This post carries one corner of a gantry's track and ties the table frame to it. Datum: centre of its lower end; x points outward, y to the rear.

- Below: a foot plate with four M8 screws on an 80 mm square. Above: a beam along y, underside at 1,635 mm, with slots at 40 mm pitch.
- Each rail brings M8 screws in its end, with flanged heads that slide down an 8 mm slot and are then tightened with a key.
- Inner face: screws at y = -40, heights 30, 395 and 755; and at y = 0, height 755.
- Front face: screws at x = 40, same three heights; and at x = 0, height 755.
- Rear face: screws at x = -40 and 40, height 315.
- Load: 3 kN down, and 1.3 kN along y at the top when the gantry hits its stops.
- The owner will add sensors later. Two a year.

The screws arrive in rows at -40, 0 and 40 mm, so the section needs three slots on a face. That means 120 × 120 mm profile with slots at 40 mm pitch; an 80 mm profile has rows only at ±20 mm. Bought 6063-T6 section, sawn to 1,635 mm and anodised, needs no tooling for two a year, and its free slots take later sensors.

The rails' screw heads sit hidden in the slots, so each needs a way in for the key. Ten 7 mm holes run right through the post, four along x and six along y, each in line with one screw.

The four corner cores are tapped M8, 24 mm deep, at both ends: the lower set for the foot, the upper for the beam's connectors. The lowest key holes start 26.5 mm from the end, so they miss the threads.

The model, in FreeCAD:

```python
"""Right column."""

import FreeCAD as App
import Part
from FreeCAD import Vector

X, Y, Z = Vector(1, 0, 0), Vector(0, 1, 0), Vector(0, 0, 1)
SIDES = (-1, 1)
CELL, CORNER_R, CORE_D = 40, 4, 6.8
SLOT_MOUTH, SLOT_WIDE, SLOT_LIP, SLOT_KNEE, SLOT_DEEP = 8.2, 20, 4.5, 6.5, 12.2
CHANNEL_W = 14  # the hollow between two slots
KEY_HOLE_D, CORE_TAP = 7, 24  # key hole and end thread of a concealed connector
POST = 120
TOP_RAIL = 80
TABLE_Z = 850
TABLE_T = 10
FOOT_T = 25
LOW_Z, MID_Z, TOP_Z = 55, 420, TABLE_Z - TABLE_T - TOP_RAIL / 2
TIE_Z, BEAM_Z = 340, 1720


def grid(dx, dy):
    return [(sx * dx / 2, sy * dy / 2) for sx in SIDES for sy in SIDES]


CORNERS = grid(2 * CELL, 2 * CELL)
RAIL_KEYS = [(-CELL, LOW_Z - FOOT_T), (-CELL, MID_Z - FOOT_T), (-CELL, TOP_Z - CELL / 2 - FOOT_T), (0, TOP_Z - CELL / 2 - FOOT_T)]
TIE_KEYS = [(s * CELL, TIE_Z - FOOT_T) for s in SIDES]
COLUMN_L = BEAM_Z - POST / 2 - FOOT_T
ACROSS_X = RAIL_KEYS
ACROSS_Y = [(-x, z) for x, z in RAIL_KEYS + TIE_KEYS]


def prism(points, y, turn, length):
    """A prism on the points, moved by y and then turned about the column's axis."""
    corners = [Vector(u, y + v, 0) for u, v in points]
    face = Part.Face(Part.makePolygon(corners + corners[:1]))
    return face.extrude(Z * length).rotated(Vector(0, 0, 0), Z, turn)


def profile(size, length):
    """A square slotted profile of the given size and length."""
    count = round(size / CELL)
    rows = [(i - (count - 1) / 2) * CELL for i in range(count)]
    gaps = [(i - (count - 2) / 2) * CELL for i in range(count - 1)]

    body = Part.makeBox(size, size, length, Vector(-size / 2, -size / 2, 0))
    body = body.makeFillet(CORNER_R, [e for e in body.Edges if e.BoundBox.ZLength > length / 2])

    floor = SLOT_WIDE / 2 - (SLOT_DEEP - SLOT_KNEE)
    slot = [(0, SLOT_MOUTH / 2), (-SLOT_LIP, SLOT_MOUTH / 2), (-SLOT_LIP, SLOT_WIDE / 2), (-SLOT_KNEE, SLOT_WIDE / 2), (-SLOT_DEEP, floor)]
    slot = slot + [(u, -v) for u, v in reversed(slot)]
    slot = [(size / 2 + u, v) for u, v in slot]
    body = body.cut([prism(slot, y, turn, length) for turn in (0, 90, 180, 270) for y in rows])

    quarter = [(size / 2 - SLOT_LIP, CHANNEL_W / 2), (size / 2 - CHANNEL_W / 2, CHANNEL_W / 2), (size / 2 - SLOT_DEEP, SLOT_DEEP)]
    half = quarter + [(-u, v) for u, v in reversed(quarter)]
    channel = half + [(-u, -v) for u, v in half]
    hollow = size - 2 * CELL
    voids = [prism(channel, y, turn, length) for turn in (0, 90) for y in gaps]
    voids.append(Part.makeBox(hollow, hollow, length, Vector(-hollow / 2, -hollow / 2, 0)))
    body = body.cut(voids)

    # the middle core lies in the hollow
    cores = [Part.makeCylinder(CORE_D / 2, length, Vector(x, y, 0)) for x in rows for y in rows if (x, y) != (0, 0)]
    return body.cut(cores).removeSplitter()


column = profile(POST, COLUMN_L)

keys = [Part.makeCylinder(KEY_HOLE_D / 2, 2 * POST, Vector(-POST, y, z), X) for y, z in ACROSS_X]
keys += [Part.makeCylinder(KEY_HOLE_D / 2, 2 * POST, Vector(x, -POST, z), Y) for x, z in ACROSS_Y]
column = column.cut(keys)

taps = [Part.makeCylinder(8 / 2, 2 * CORE_TAP, Vector(x, y, z - CORE_TAP)) for z in (0, COLUMN_L) for x, y in CORNERS]
column = column.cut(taps)

result = column.removeSplitter()
Part.show(result)
```
